Each pump on our spraying drone pinches its tube with three rollers, and you are designing the roller. It turns on a 5 mm steel dowel, 14.1 mm from the pump's axis, and rolls the tube against a track of 23 mm radius. The gap left for the tube's two walls has to be 2.3 to 2.5 mm.

Pinched flat, the tube is 14 mm wide. The rotor's two faces, between which the roller runs, are 16.05 mm apart.

The pump turns at 600 rpm, and one roller may have to take the motor's whole peak push of 60 N. Nobody will lubricate it, and pesticide can reach it if a tube splits. With four pumps on each of 4,000 aircraft, the yearly need is 48,000.

With a 2.4 mm gap the diameter is 2 × (23 - 14.1 - 2.4) = 13 mm.

Rolling at 20.6 mm from the pump's axis, it turns on its dowel at 600 × 20.6 / 6.5 = 1,900 rpm, a sliding speed of 0.5 m/s. The 60 N push spreads over 5 × 15.9 mm, or 0.75 MPa. Oil-filled sintered bronze suits such a load and speed and needs no greasing. The tube's own squeeze adds to this and is still to be measured.

Pressing and sintering also suit 48,000 plain rings a year. The wall is an even 4 mm and there are no undercuts, so the powder fills and ejects simply.

The length is 15.9 mm. It covers the 14 mm tube with almost 1 mm over at each end, and leaves 0.15 mm of end play in the rotor. The bore is sized to 5.05 mm, not reamed, which would smear its pores shut, so the roller turns freely without rocking on its dowel.

The part in CadQuery (millimetres):

```python
"""Pump roller. Oil-filled bronze; it turns on a steel pin."""

import cadquery as cq

ROLLER_D = 13
ROLLER_PIN = (5, 20)
ROLLER_Z = (5.8, 21.7)
ROLLER_PLAY = 0.05

d = ROLLER_D
bore = ROLLER_PIN[0] + ROLLER_PLAY
h = ROLLER_Z[1] - ROLLER_Z[0]

result = cq.Workplane("XY").circle(d / 2).circle(bore / 2).extrude(h)
```
